- Leads dirt from a rubber lip behind a robot vacuum cleaner's brush up into the bin, and hooks the removable brush guard into its tray.
- Datum: rear top edge of the lip's blade, level with the guard's top face; distances go rearward and up, in mm.
- The lip slopes at 56°; its band lies in the guard and must be clamped from above.
- Brush: radius 20, axis 19 ahead and 9 up.
- Bin sill: 12.5 up. The tray can sink 1.3 here.
- Tray: 142 wide inside; rear wall from 9 to 11 back, with an opening 124 wide. Beside it, two windows 4.8 wide and 3.2 high, centred 66.3 off the middle, start 4.5 up.
- The guard swings down at its front to come off.
- Snags push the guard rearward with up to 24 N.
- 50,000 a year.

The ramp carries on at the lip's 56° and in line with it, so nothing stands proud in the dirt's way. Its front is cut off 0.4 mm behind the lip's edge, which leaves a groove 0.6 mm high that can hold fine dust. It rises 14 mm. When the tray hangs 1.3 mm lower, the crest is still 0.2 mm above the sill. The front edge stays 1 mm clear of the brush.

The middle, 123.4 mm wide, runs back into the tray's opening. The wider flanks stop 0.5 mm ahead of the rear wall, and a push of 24 N lands there on broad faces. Two toes, 4.2 mm wide and 2.2 mm thick, reach from the flanks into the windows. They carry the guard's rear and act as its hinge.

ABS is stiff enough, and I hollow the wedge from below to walls of about 1.6 to 2 mm, so these don't sink. Three posts inside take screws from under the guard, which also clamp the lip's band along its length. Above their holes the posts are solid, about 4 mm thick, so the slope can sink a little there; a shallow dent doesn't stop dirt.

CAD program (CadQuery, mm):

```python
"""Dirt ramp. Carries the lip's slope on to above the bin's sill. It is screwed to the guard for good, and its toes hook the guard into the tray.
Here y runs forward and z up; the brief's datum lies at y = -25, z = 11."""

import math
import cadquery as cq

THIN = 2
DRAFT = 0.6
TRAY_HALF = 71
TRAY_REAR = -36
MOUTH = (62, 23.5, 46)                            # half width, sill and lintel of the way into the bin
GUARD_TOP = 11
LIP_Y = -26
RAMP_ANGLE, RAMP_TOP, RAMP_SCREWS = 56, 25, [(x, -32) for x in (-45, 0, 45)]
TOE_X, TOE_Z = 66.3, 15.5                         # the guard hooks in at the rear, and two latches hold its front
PILOT = {2: 1.5, 2.2: 1.75, 2.6: 2.05, 2.9: 2.3}


def lean(height):
    return height * math.tan(math.radians(DRAFT))


def block(width, y0, y1, z0, z1, x=0):
    """A block from z0 to z1, narrowing upward by the draft."""
    return (
        cq.Workplane("XY", origin=(x, (y0 + y1) / 2, z0))
        .rect(width, y1 - y0)
        .extrude(z1 - z0, taper=DRAFT)
    )


rear, knee, rise = TRAY_REAR + 0.2, LIP_Y + 1, math.tan(math.radians(RAMP_ANGLE))


def slope(w):
    """All that lies under the ramp's slope, set back by w."""
    back = rear - w - 5
    return (
        cq.Workplane("YZ")
        .polyline([(knee - w, GUARD_TOP), (back, GUARD_TOP + (knee - rear + 5) * rise), (back, GUARD_TOP)])
        .close()
        .extrude(90, both=True)
    )


def plan(w, front, top):
    """The ramp's outline, set in by w, raised from the guard to the top."""
    middle = block(2 * (MOUTH[0] - 0.3 - w), rear + w, front, GUARD_TOP, top)
    wings = block(2 * (TRAY_HALF - 0.4 - w), TRAY_REAR + 2.5 + w, front, GUARD_TOP, top)
    return middle.union(wings)


def post(x, y):
    """A screw post, widening upward by the draft."""
    height = RAMP_TOP - THIN - GUARD_TOP
    return (
        cq.Workplane("XY", origin=(x, y - 0.7, GUARD_TOP))
        .rect(4.6, 6)
        .workplane(offset=height)
        .rect(4.6 + 2 * lean(height), 6 + 2 * lean(height))
        .loft(ruled=True)
    )


ramp = plan(0, knee - 0.4, RAMP_TOP).intersect(slope(0))

hollow = plan(1.6, LIP_Y - 2.8, RAMP_TOP - THIN)
for x, y in RAMP_SCREWS:
    hollow = hollow.cut(post(x, y))
ramp = ramp.cut(hollow.intersect(slope(2.1)))

for x in (-TOE_X, TOE_X):
    ramp = ramp.union(block(4.2, rear, rear + 3.2, TOE_Z, TOE_Z + 2.2, x))
for x in (-TOE_X, TOE_X):
    ramp = ramp.cut(block(4.6, TRAY_REAR - 0.5, TRAY_REAR + 2.7, GUARD_TOP, TOE_Z, x))

# Holes for thread-forming screws, with a lead-in chamfer at the mouth.
r, depth, lead = (PILOT[2.2] + 0.05) / 2, 7.3, 0.2
pilot = (
    cq.Workplane("XZ")
    .polyline([
        (0, GUARD_TOP),
        (r + lead, GUARD_TOP),
        (r, GUARD_TOP + lead),
        (r - lean(depth), GUARD_TOP + depth),
        (0, GUARD_TOP + depth),
    ])
    .close()
    .revolve(360, (0, 0, 0), (0, 1, 0))
)
for x, y in RAMP_SCREWS:
    ramp = ramp.cut(pilot.translate((x, y, 0)))

result = ramp
```
